It carries a robot joint's torque from the gear to the next link. Datum: the gear ring's end face, with z positive outward.
- Gear ring: Ø110 outside, twelve M5 threads on Ø100 from 15°, a 3 mm dowel at 0°. An O-ring, 84 x 1.5, seals on its face.
- Motor shaft's front bearing: Ø58, z 0 to 7, free to move endways on a 1 mm spring behind it.
- Lip seal: runs on Ø136 at about z −1. It sits in the joint housing's Ø144 bore, whose mouth is at z 5.5; the flange turns in there.
- Next link: a sleeve of bore Ø139 stops at z 6 and reaches z 18. Sixteen radial M4 x 12 at z 12, from 11.25°; a 3 mm key pin at z 10.5, at 0°.
- A Ø25.9 wire tube is bonded in on the axis.
- Torque 330 Nm; 866 Nm in a collision.
- Dust and splashes outside, grease inside.
- 10,000 needed yearly.

Every working surface is round about one axis, so this is a turned piece, drilled and tapped afterwards. I choose 7075-T6 for its threads. The seal's land is fine-turned and hard anodised, because a lip would wear a groove in bare aluminium.

The Ø138.9 spigot stops against a Ø143.5 shoulder. A ring-shaped pocket from Ø64 to Ø122 takes the M5 heads and leaves a 9 mm floor under them. Outside the pocket the rim is 8.4 mm thick, about twice the M4 diameter for the radial threads. In a collision each of these sees 866 / 0.0695 / 16 = 780 N.

On the gear side a lip 2 mm high centres on the Ø110 ring, and a step 1.2 mm deep squeezes the 1.5 mm O-ring. The bearing's recess is 8 mm deep, for bearing and spring, and bored 0.02 mm over size so that the bearing can slide. The hub behind it is 10 mm long, to hold the wire tube's bond.

CAD program (CadQuery, mm):

```python
"""Large output flange. Z runs opposite to the brief's: the gear ring's end face lies at z = -71.5, and the next link toward -z."""

import math
import cadquery as cq

SLIP = 0.04
SEAM_PLAY = 0.12
LEAD_IN = 0.5
SEAT_PLAY = 0.02
CLEARANCE = {2: 2.5, 3: 3.4, 4: 4.5, 5: 5.5, 6: 6.6, 8: 8.5, 12: 12.5}

# A screwed connection: a sleeve over a spigot, radial countersunk screws, and two rings over their heads.
outer = 149
spigot = 139
seam_stop = 143.5  # the shoulder that the sleeve stops on
length = 12
seam_screw = 4
screw_length = 12
count = 16
head = (outer - 2) / 2 - 0.3
bore = 2 * math.floor(head - screw_length)

SEAM_GAP = 0.5
KEY_PIN = 3
KEY_AT = 4.5
PILOT, ROTARY_RING, STOP_COLLAR = 2, 4, 1.5  # of the output flange: its pilot, the section of its lip seal
GREASE_CORD, GREASE_DEPTH = 1.5, 1.2  # O-ring on the rigid ring
BEARING_SPRING = 1
GEAR_PIN = 3

mouth = 77
skirt = 7.5  # the housing's mouth over the output flange
ring = 110
ring_circle = 100
teeth = 81
screw = 5
ring_screws = 12
front_bearing = (58, 7)  # outside, width
tube = 25

stop = -mouth - SEAM_GAP
end = stop - length
top = -mouth + skirt
ring_face = top - PILOT
floor = ring_face - front_bearing[1] - BEARING_SPRING
flange_floor = stop - length / 2 + seam_screw / 2 + 1
collar = stop + STOP_COLLAR

spigot_r = (spigot - SEAM_PLAY) / 2
stop_r = seam_stop / 2
land_r = (seam_stop + 0.5) / 2 - ROTARY_RING
pilot_r = (ring + SLIP) / 2
grease_r = (teeth + 3) / 2 + GREASE_CORD + 0.1
seat_r = (front_bearing[0] + SEAT_PLAY) / 2
hub_r = tube / 2 + 0.5


def radial(radius, z):
    """A place on a round face, its Z pointing outward."""
    return cq.Workplane(cq.Plane(origin=(radius, 0, z), xDir=(0, 0, 1), normal=(1, 0, 0)))


def make_flange():
    """The rotary ring's lip runs on its land, which is fine-turned and hard anodised."""
    flange = (
        cq.Workplane("XZ")
        .moveTo(hub_r + 0.3, end)
        .lineTo(spigot_r - LEAD_IN, end)
        .lineTo(spigot_r, end + LEAD_IN)
        .lineTo(spigot_r, stop)
        .lineTo(stop_r - 0.2, stop)
        .lineTo(stop_r, stop + 0.2)
        .lineTo(stop_r, collar - 0.2)
        .lineTo(stop_r - 0.2, collar)
        .lineTo(land_r + 1, collar)
        .tangentArcPoint((land_r, collar + 1), relative=False)
        .lineTo(land_r, top - LEAD_IN)
        .lineTo(land_r - LEAD_IN, top)
        .lineTo(pilot_r + 0.3, top)
        .lineTo(pilot_r, top - 0.3)
        .lineTo(pilot_r, ring_face)
        .lineTo(grease_r, ring_face)
        .lineTo(grease_r, ring_face - GREASE_DEPTH)
        .lineTo(seat_r + 0.3, ring_face - GREASE_DEPTH)
        .lineTo(seat_r, ring_face - GREASE_DEPTH - 0.3)
        .lineTo(seat_r, floor)
        .lineTo(hub_r, floor)
        .lineTo(hub_r, end + 0.3)
        .close()
        .revolve(360, (0, 0, 0), (0, 1, 0))
    )

    recess = (
        cq.Workplane("XY", origin=(0, 0, end))
        .circle(bore / 2)
        .circle((front_bearing[0] + 6) / 2)
        .extrude(flange_floor - end)
    )
    flange = flange.cut(recess)

    holes = (
        cq.Workplane("XY", origin=(0, 0, flange_floor))
        .polarArray(ring_circle / 2, 180 / ring_screws, 360, ring_screws)
        .circle(CLEARANCE[screw] / 2)
        .extrude(ring_face - flange_floor)
    )
    gear_pin = (
        cq.Workplane("XY", origin=(0, 0, flange_floor))
        .center(ring_circle / 2, 0)
        .circle(GEAR_PIN / 2)
        .extrude(ring_face - flange_floor)
    )
    flange = flange.cut(holes).cut(gear_pin)

    # The radial threads of a spigot, and the hole for its key pin.
    thread = radial(head, stop - length / 2).circle(seam_screw / 2).extrude(-(head - bore / 2 + 1))
    for k in range(count):
        flange = flange.cut(thread.rotate((0, 0, 0), (0, 0, 1), 360 * (k + 0.5) / count))
    key_pin = radial(spigot / 2, stop - KEY_AT).circle(KEY_PIN / 2).extrude(-((spigot - bore) / 2 + 1))
    return flange.cut(key_pin)


result = make_flange()
```
